One shaft drives two pump rotors through a coupling. Positions are from the mounting face, plus toward the coupling.

- Coupling end: 22.2 mm diameter, to +58.7. Key 4.75 mm square, 31.8 long with round ends, centred at +40; 24.5 mm over the key.
- Ball bearing 25 x 52 x 15 from +2 to −13. It must hold the shaft both ways, with a 1.2 mm snap ring behind it.
- Lip seal for 24 mm, from −16 to −23.
- Front rotor from −62 to −80: spline with 26 teeth, module 0.8, 25°.
- Plain bushing, 18 mm bore, from −108 to −133.
- Rear rotor from −144 to −170: the same spline form with 20 teeth.
- Torque: 105 N m at the coupling, of which 46 N m goes on to the rear rotor.
- Seal, bushing and rotors go on from the rear end.
- Runs in mineral oil behind the seal. 3,000 a year.

Since everything behind the bearing goes on from the rear, the diameters fall that way: 25 mm at the bearing, 24 at the seal, 22.4 over the front spline, 17.95 in the bushing and 17.6 over the rear spline.

I turn it from 42CrMo4, hob the splines, induction harden and grind it between centres, so each end has a centre hole. Ahead of each spline is a neck just under the tooth roots, where the hob runs out. These necks are the weakest sections. The front one, 18.7 mm, carries 105 N m at 82 MPa in shear; the rear one, 13.9 mm, carries 46 N m at 87 MPa. Both are modest for this steel.

A 31 mm collar stops the bearing in front, and a groove behind it takes the snap ring. A 3 mm fillet joins the collar to the drive end. The keyway is 0.03 mm narrower than the key, which holds the key until the coupling is on.

The model, in build123d:

```python
"""Shaft."""

import math
from types import SimpleNamespace
from build123d import *

FRONT = SimpleNamespace(
    width=18, side=98, bolt_pitch=73, bolt=12, pitch=1.75, tap_drill=10.2, bolt_length=100, turn=0,
    major=31.5, minor=28, ramp_r=19.5, rotor_d=55, teeth=26, vane_h=10, root_r=19, root_d=3.5, feed_r=17.5,
    inlet_r=31.5, inlet_w=13, outlet_r=28, outlet_w=6, hole_r=35.5, oil_holes=(3, 4, 4.5, 4, 3),
    pin_d=5, pin_length=30, plate_d=80, bore=23, spring_d=40, wire=3.5, coils=2, spring_length=17, spring_free=23)
REAR = SimpleNamespace(
    width=26, side=81, bolt_pitch=60, bolt=10, pitch=1.5, tap_drill=8.5, bolt_length=75, turn=45,
    major=24.5, minor=22, ramp_r=15.5, rotor_d=43, teeth=20, vane_h=7.5, root_r=15, root_d=3, feed_r=14,
    inlet_r=25, inlet_w=11, outlet_r=22, outlet_w=5, hole_r=28.5, oil_holes=(2.5, 3, 3.5, 3, 2.5),
    pin_d=4, pin_length=35, plate_d=65, bore=19, spring_d=24, wire=3, coils=4, spring_length=24, spring_free=29)
MODULE = 0.8
PRESSURE_ANGLE = 25
PIN_PLAY = 0.1
PIN_SLIP = 0.03
PIN_FIT = 0.01
FRONT.in_plate, FRONT.in_housing = -PIN_FIT, PIN_SLIP  # dowel fits elsewhere in the pump, not used for the shaft
REAR.in_plate, REAR.in_housing = PIN_PLAY, -PIN_FIT
BODY_L, HOUSING_L = 62, 64
HOUSING_Z = -BODY_L - FRONT.width
REAR_RING_Z = HOUSING_Z - HOUSING_L
COVER_Z = REAR_RING_Z - REAR.width
FRONT.z, REAR.z = HOUSING_Z, COVER_Z
FRONT.thread, REAR.thread = 21, 17.5  # tapped depths
BEARING_BORE = 25
BEARING_W = 15
BEARING_Z = 2
BEARING_BACK = BEARING_Z - BEARING_W
SEAL_BORE = 24
SEAL_Z = -23
BUSH_BORE = 18
BUSH_L = 25
BUSH_Z = -28
DRIVE_D, DRIVE_Z, COLLAR_D, COLLAR_Z, COLLAR_FILLET = 22.22, 58.7, 31, 6, 3
KEY_W, KEY_L, KEY_Z, OVER_KEY = 4.75, 31.8, 40, 24.5
KEYWAY_W = KEY_W - 0.03  # P9
KEY_FLOOR = OVER_KEY - DRIVE_D / 2 - KEY_W
SEAT_FIT, JOURNAL_PLAY = 0.01, 0.05
RING_GROOVE_D = 23.9
RING_GROOVE_W = 1.3
CENTRE_D = 5  # centre holes in both ends
UP = (Align.CENTER, Align.CENTER, Align.MIN)


def polar(r, angle):
    return Vector(r, 0).rotate(Axis.Z, angle)


def tube(outside, bore, length):
    with BuildPart() as part:
        Cylinder(outside / 2, length, align=UP)
        Hole(bore / 2)
    return part.part


def turned(*points):
    """Revolves a half section of (radius, z); a third number rounds that corner."""
    with BuildPart() as part:
        with BuildSketch(Plane.XZ) as half:
            Polygon(*(p[:2] for p in points), align=None)
            for *corner, r in (p for p in points if len(p) == 3):
                fillet(half.vertices().sort_by_distance(corner)[0], r)
        revolve(axis=Axis.Z)
    return part.part


def port_plane(y, z):
    """Faces along +Y, here for the keyway; its own y runs along -Z."""
    return Plane((0, y, z), x_dir=(1, 0, 0), z_dir=(0, 1, 0))


def spline_sizes(s):
    """Tip and root diameter of a shaft spline."""
    return MODULE * (s.teeth + 2), MODULE * (s.teeth - 2.5)


def spline(s, tip_d, root_d, play=0, doubled=()):
    """An involute section; each tooth in doubled is one with the next."""
    angle = math.radians(PRESSURE_ANGLE)
    base = MODULE * s.teeth / 2 * math.cos(angle)

    def half_tooth(r):
        roll = math.acos(min(base / r, 1))
        return math.degrees((math.pi / 2 + play / MODULE) / s.teeth + math.tan(angle) - angle - math.tan(roll) + roll)

    radii, step = (root_d / 2, (root_d + tip_d) / 4, tip_d / 2), 360 / s.teeth
    with BuildSketch() as section:
        with BuildLine():
            for k in (k for k in range(s.teeth) if k - 1 not in doubled):
                first, last = step * k, step * (k + (k in doubled))
                up, down = ([polar(r, at + side * half_tooth(r)) for r in radii] for at, side in ((first, -1), (last, 1)))
                ThreePointArc(*up)
                RadiusArc(down[2], up[2], radii[2])
                ThreePointArc(*down)
                Line(down[0], polar(radii[0], last + step - half_tooth(radii[0])))
        make_face()
    return section.sketch


def spline_span(s):
    return s.z + 1, s.z + s.width - 1


def shaft_section():
    """(radius, z) from the rear end to the collar. The necks lie under the splines' roots, where the hob runs out."""
    (rear_tip, rear_root), (front_tip, front_root) = spline_sizes(REAR), spline_sizes(FRONT)
    (a, b), (c, d) = spline_span(REAR), spline_span(FRONT)
    journal, land, seat = (BUSH_BORE - JOURNAL_PLAY) / 2, SEAL_BORE / 2, (BEARING_BORE + SEAT_FIT) / 2
    rear_neck, front_neck, bush = rear_root / 2 - 0.05, front_root / 2 - 0.05, HOUSING_Z + BUSH_Z - BUSH_L
    return [(rear_tip / 2 - 1, a), (rear_tip / 2, a + 1), (rear_tip / 2, b - 2), (rear_neck, b + 1), (rear_neck, bush - 3),
            (journal, bush - 1), (journal, c), (front_tip / 2 - 1, c), (front_tip / 2, c + 1), (front_tip / 2, d - 2),
            (front_neck, d + 1), (front_neck, SEAL_Z - 4), (land, SEAL_Z + 1), (land, BEARING_BACK - 4),
            (seat, BEARING_BACK - 3), (seat, BEARING_Z), (COLLAR_D / 2, BEARING_Z)]


end, drive, centre = spline_span(REAR)[0], DRIVE_D / 2, CENTRE_D / 2 / math.tan(math.radians(30))
with BuildPart() as shaft:
    add(turned((0, end + centre), (CENTRE_D / 2, end), *shaft_section(), (COLLAR_D / 2, COLLAR_Z), (drive, COLLAR_Z, COLLAR_FILLET),
               (drive, DRIVE_Z - 1), (drive - 1, DRIVE_Z), (CENTRE_D / 2, DRIVE_Z), (0, DRIVE_Z - centre)))
    with Locations((0, 0, BEARING_BACK - RING_GROOVE_W)):
        add(tube(COLLAR_D, RING_GROOVE_D, RING_GROOVE_W), mode=Mode.SUBTRACT)
    for s in (FRONT, REAR):
        tip_d, root_d = spline_sizes(s)
        with BuildSketch(Plane.XY.offset(s.z)):
            Circle(tip_d)
            add(spline(s, tip_d + 0.2, root_d), mode=Mode.SUBTRACT)
        extrude(amount=s.width + 1, mode=Mode.SUBTRACT)
    with BuildSketch(port_plane(KEY_FLOOR, KEY_Z)):
        SlotOverall(KEY_L, KEYWAY_W, rotation=90)
    extrude(amount=KEY_W, mode=Mode.SUBTRACT)

result = shaft.part
```
